This piece stops a robot joint when power fails: four springs, 1.6 N together at the top of the stroke, lift it 2.5 mm so that it blocks a three-toothed ratchet, which may strike it with 10 kN. Heights count from the steel disc below: four pins of 4.92 mm diameter stand on a 22.75 mm radius at 45, 135, 225 and 315 degrees with heads at 7.9 mm, the 4.2 mm springs, 6.5 mm long at the top of the stroke, stand on the same radius at 22.5 degrees and every 90 from there, a fixed ring of 55 mm bore reaches up to 3.7 mm, and the ratchet lies from 9.3 to 11.3 mm with teeth between 21 and 25.5 mm radius. A 35 mm shaft runs through the middle, a lever presses the piece down 28 mm to either side of it, at 90 and 270 degrees, the joint works in any attitude, and the yearly need is 3,000.

A 10 kN blow on a small catch decides the material: 42CrMo4, with the catch induction hardened and in one piece with the plate. The catch is 7 mm wide and 4.5 mm deep. Struck 2.3 mm above its root, it bends with 10,000 × 2.3 / 36.75 = 626 MPa. The root has a 0.5 mm fillet.

The catch enters the ratchet by 1.8 mm and clears it by 0.7 mm when released.

The hub is 4.8 mm thick, with 5 mm holes for the pins. Their 0.08 mm of play lets the catch tip by about 0.4 mm. In a sheet of 1.2 mm it would be 1.6 mm, nearly the whole engagement.

Outside the hub a thin rim passes over the fixed ring and takes the lever. Three slots under the plate save about 12 g, which helps weak springs lift it quickly.

The plate is turned with a full ring on top, and the mill leaves only the catch.

CAD program (CadQuery, mm):

```python
"""Arm sliding plate, drawn released. z = 0 lies 2.2 mm above the steel disc from which the brief counts its heights."""

import math
import cadquery as cq

PLATE_Z, PLATE_RIM_Z, PLATE_TOP = -1.6, 2, 3.2  # hub and rim of the sliding plate, released
GUIDES = 4
GUIDE_D = 4.92
GUIDE_PLAY = 0.08
CATCH_W, CATCH_TOP = 7, 6.4  # 0.7 under the ratchet when released, 1.8 in it when braked
ROOT_FILLET = 0.5  # of the catch and of the ratchet's teeth
SPRING_POCKET = (4.5, 3.4)


class Brake:
    """Brake and encoder parts, which grow with the neck of the motor shaft."""

    def __init__(b, neck, slot_w):
        r = neck / 2
        b.slot_w = slot_w  # of the slots that lighten the sliding plate
        b.hole_r, b.guide_r, b.catch_r = r + 1, r + 5.25, (r + 4, r + 8.5)
        b.catch_angle = math.degrees(2 * CATCH_W / sum(b.catch_r))
        b.hub_r, b.plate_r = r + 9.5, r + 14


ARM = Brake(neck=35, slot_w=16)

PLATE_SLOTS = [(k + 7 / 8) * 360 / GUIDES for k in range(GUIDES - 1)]


def make_sliding_plate(b):
    """Its thick hub slides closely on the guide pins, so that the catch cannot tip out of the ratchet. The hardened catch is one with it:
    a blow of 10 kN, as from a ratchet at full speed, bends its root with 630 MPa."""
    inner, outer = b.catch_r
    catch = (
        cq.Workplane("XZ")
        .moveTo(inner, PLATE_TOP)
        .rect(outer - inner, CATCH_TOP - PLATE_TOP, centered=False)
        .revolve(b.catch_angle, (0, 0, 0), (0, 1, 0))
        .rotate((0, 0, 0), (0, 0, 1), -b.catch_angle / 2)
    )
    plate = (
        cq.Workplane("XZ")
        .polyline([(b.hole_r, PLATE_Z), (b.hub_r, PLATE_Z), (b.hub_r, PLATE_RIM_Z),
                   (b.plate_r, PLATE_RIM_Z), (b.plate_r, PLATE_TOP), (b.hole_r, PLATE_TOP)])
        .close()
        .revolve(360, (0, 0, 0), (0, 1, 0))
        .union(catch)
        .edges("%LINE")
        .filter(lambda e: abs(e.Center().z - PLATE_TOP) < 0.1)
        .fillet(ROOT_FILLET)
    )

    bottom = cq.Workplane("XY", origin=(0, 0, PLATE_Z))
    slot = bottom.box(b.plate_r, b.slot_w, PLATE_RIM_Z - PLATE_Z, centered=(False, True, False))
    for angle in PLATE_SLOTS:
        plate = plate.cut(slot.rotate((0, 0, 0), (0, 0, 1), angle))

    return (
        plate
        .copyWorkplane(cq.Workplane("XY", origin=(0, 0, PLATE_TOP)))
        .polarArray(b.guide_r, 180 / GUIDES, 360, GUIDES)
        .hole(GUIDE_D + GUIDE_PLAY)
        .copyWorkplane(cq.Workplane("XY", origin=(0, 0, PLATE_Z)))
        .polarArray(b.guide_r, 90 / GUIDES, 360, GUIDES)
        .circle(SPRING_POCKET[0] / 2)
        .cutBlind(SPRING_POCKET[1])
    )


result = make_sliding_plate(ARM)
```
